A motor pinion drives this gear, which turns the worm shaft of a gearmotor. The reduction is 3.2 to 1.

The pinion, 18 mm wide, has 20 left-hand helical teeth of normal module 1.25 and 20° pressure angle. Its axis is parallel to the gear's at 56 mm, and both share one middle plane. It gives 3.9 Nm at 1,360 r/min, in either direction, for two shifts a day.

The worm shaft has a 19.98 mm seat with a 6 x 6 x 14 key. Its shoulder is 8 mm from the middle plane on one side, and a circlip groove starts 8 mm from it on the other. The gear is slid on by hand inside the housing, after passing a round opening of 96 mm. It dips in the gearbox oil.

Our works can hob straight and helical teeth but can't grind their flanks. Plan for 5,000 a year.

A 3.2 ratio with a 20-tooth pinion needs 64 teeth. With straight teeth of module 1.25 the centres would be 84 x 1.25 / 2 = 52.5 mm. A helix whose cosine is 52.5 / 56, or 20.4°, brings them to the required 56 mm. The gear is right-handed to suit the pinion.

The load is small: 3.9 x 3.2 = 12.5 Nm at a pitch radius of 42.7 mm, or 0.29 kN. The 16 mm width fills the space between shoulder and circlip, and gives an overlap of 16 x sin 20.4° / (π x 1.25) = 1.4 teeth, so one tooth takes over from the next gradually. At 87.8 mm across, the gear passes the 96 mm opening.

The body is a plain disc, open on both faces for the hob. It is 42CrMo4, turned, broached and hobbed, then nitrided without a quench, which leaves the unground flanks true. The bore is ground last.

CAD program (build123d, mm):

```python
"""Helical gear."""

from math import acos, atan, cos, degrees, pi, radians, sin, tan
from build123d import *

CUT = Mode.SUBTRACT
WORM_Z = 62
MOTOR_Z = 118
PINION_TEETH, GEAR_TEETH, GEAR_MODULE, GEAR_BACKLASH = 20, 64, 1.25, 0.12
GEAR_HELIX = degrees(acos(GEAR_MODULE * (PINION_TEETH + GEAR_TEETH) / 2 / (MOTOR_Z - WORM_Z)))
GEAR_W = 16
GEAR_BORE = 20
KEYS = {12: (4, 4, 2.5, 1.8), 15: (5, 5, 3, 2.3), 20: (6, 6, 3.5, 2.8), 35: (10, 8, 5, 3.3), 48: (14, 9, 5.5, 3.8)}  # DIN 6885: wide, high, depth in shaft and hub


def outline(points):
    """A face through (u, v) corners; a third number rounds that corner."""
    with BuildSketch() as face:
        Polygon(*[p[:2] for p in points], align=None)
        for u, v, radius in (p for p in points if len(p) > 2):
            fillet(face.vertices().sort_by_distance((u, v, 0))[0], radius)
    found = face.sketch.face()
    return found if found.normal_at().Z > 0 else -found


def turned(*points):
    """A solid of revolution about Z through (radius, z) corners."""
    with BuildPart() as part:
        with BuildSketch(Plane.XZ):
            add(outline(points))
        revolve(axis=Axis.Z)
    return part.part


def keyed_bore(d, z0, z1, edge=0.5):
    with BuildPart() as part:
        add(turned((0, z0), (d / 2 + edge, z0), (d / 2, z0 + edge), (d / 2, z1 - edge), (d / 2 + edge, z1), (0, z1)))
        with Locations((0, 0, z0)):
            Box(d / 2 + KEYS[d][3], KEYS[d][0], z1 - z0, align=(Align.MIN, Align.CENTER, Align.MIN))
    return part.part


def tip_radius(teeth, module, helix):
    return module * (teeth / 2 / cos(radians(helix)) + 1)


def toothed(teeth, module, helix, width, backlash):
    """Involute helical teeth, 20 degrees, centred on z = 0, where one tooth points along +X."""
    pitch = tip_radius(teeth, module, helix) - module
    tip, root = pitch + module, pitch - 1.25 * module
    base = pitch * cos(atan(tan(radians(20)) / cos(radians(helix))))
    involute = lambda r: tan(a := acos(min(base / r, 1))) - a
    half = lambda r: pi / 2 / teeth - backlash / 2 / pitch + involute(pitch) - involute(r)
    twist = width * tan(radians(helix)) / pitch
    at = lambda r, a: (r * cos(a - twist / 2), r * sin(a - twist / 2))
    radii = (root, pitch - 0.3 * module, pitch + 0.4 * module, tip)
    with BuildSketch(Plane.XY.offset(-width / 2)) as section:
        with BuildLine():
            for k in range(teeth):
                a, step = 2 * pi * k / teeth, 2 * pi / teeth
                Spline(*[at(r, a - half(r)) for r in radii])
                Line(at(tip, a - half(tip)), at(tip, a + half(tip)))
                Spline(*[at(r, a + half(r)) for r in radii])
                Line(at(root, a + half(root)), at(root, a + step - half(root)))
        make_face()
    return Solid.extrude_linear_with_rotation(section.sketch.face(), (0, 0, -width / 2), (0, 0, width), degrees(twist))


with BuildPart() as part:
    add(toothed(GEAR_TEETH, GEAR_MODULE, GEAR_HELIX, GEAR_W, GEAR_BACKLASH))
    add(keyed_bore(GEAR_BORE, -GEAR_W / 2, GEAR_W / 2), mode=CUT)

result = part.part
```
